Four of these per truck, 12,000 a year. The pin is the hinge for a moulded suspension arm, and it is used in two places:
- Rear outer joint: a hub 15.6 mm wide between two arm lugs, 34 mm over the lugs.
- Front inner joint: a bulkhead 22 mm long between two lugs, again 34 mm over them; the nut is left 0.2 mm slack.

The bores are 3.15 mm in the plastic and 3.1 mm in the bulkhead, and the lugs are 7 mm across. A thin M3 locknut, 4 mm high with its collar, closes the far end. Drivers replace arms at the track, so the pin must come out with a 2 mm hex key and a spanner.

A landing puts up to 260 N across the pin, at the front joint, shared by the two lugs. It works in water and grit.

The load is small for steel: 130 N at each lug over 7.1 mm² is 18 MPa in shear. Bending is the harder case: the middle of a front lug lies 3.1 mm from the bulkhead, and 130 N × 3.1 mm over a section modulus of 2.65 mm³ is 152 MPa, about half the 300 MPa or so at which this steel yields even unhardened. The size therefore comes from the bores, and the pin is 3 mm in diameter.

The shank is 39 mm long. The lugs take 34 mm, and the last 5 mm carry the M3 thread for the 4 mm nut. With the front joint's 0.2 mm of slack, 0.8 mm still shows beyond the nut, so its locking ring is fully engaged.

The head is 5.5 mm across and 2 mm thick. It bears on the lug's end face and stays inside its 7 mm outline. A 2 mm hex socket, 1.3 mm deep, holds the pin while the nut is turned.

Bolt steel 23MnB4 suits a small headed and threaded part in this number. Zinc plating protects it from water.

The model, in OpenSCAD:

```openscad
// Long hinge pin.

$fn = 96;

LONG_SPAN = 34;
PIN_SOCKET = [2, 1.3];

span = LONG_SPAN;

flats = PIN_SOCKET[0];
deep = PIN_SOCKET[1];

eps = 0.01;

module socket() {
    translate([0, 0, -eps])
        cylinder(d = 2 * flats / sqrt(3), h = deep + eps, $fn = 6);
}

difference() {
    union() {
        cylinder(d = 5.5, h = 2);
        cylinder(d = 3, h = 2 + span + 5);
    }
    socket();
}
```
